A 70 mm winch drum slides along a 20 mm spline shaft as it turns, on a ball sleeve 35 mm in diameter that sits in the drum's bore. This part closes one end and keeps the sleeve from creeping out; allow 20 N of drag. Measured from the drum's end face, the sleeve ends 4 mm deep, and four M3 threads lie on a 48 mm circle. At the end of the drum's shift a fixed bracket stands 4.5 mm outside that face, and nothing may touch it. The winch is indoors under a cover, and one is needed for each of 120 robots a year.

The 4.5 mm of room decides the shape. A 3 mm flange leaves 1.5 mm to the bracket, and its four M3 screws are countersunk so that nothing stands proud.

Behind the flange a spigot 4 mm long reaches down to the sleeve. At 34.9 mm it enters the 35 mm bore and centres the part. The hole through it is 22 mm, which clears the shaft by 1 mm all round and still covers most of the sleeve's end.

The flange is 60 mm across: enough to leave 2.6 mm of metal outside the countersinks, and inside the 70 mm drum, clear of the ropes. It is one turned piece of 6061-T6, anodised, with the four holes drilled afterwards. Four M3 screws hold 20 N easily.

CAD program (CadQuery, mm):

```python
"""Drum cap."""

import cadquery as cq

CLEAR = {3: 3.4, 4: 4.5, 5: 5.5, 6: 6.6, 8: 9}
SINK = 2.25  # a countersink for ISO 10642, in thread diameters

DRUM_PCD = 48
DRUM_CAP = [
    (11, -4),
    (17.45 - 0.5, -4),
    (17.45, -4 + 0.5),
    (17.45, 0),
    (30, 0),
    (30, 3 - 0.3),
    (30 - 0.3, 3),
    (11, 3),
]


def make_drum_cap():
    return (
        cq.Workplane("XZ")
        .polyline(DRUM_CAP)
        .close()
        .revolve(360, (0, 0), (0, 1))
        .faces(">Z")
        .workplane(origin=(0, 0, 0))
        .polarArray(DRUM_PCD / 2, 45, 360, 4)
        .cskHole(CLEAR[3], SINK * 3, 90)
    )


result = make_drum_cap()
```
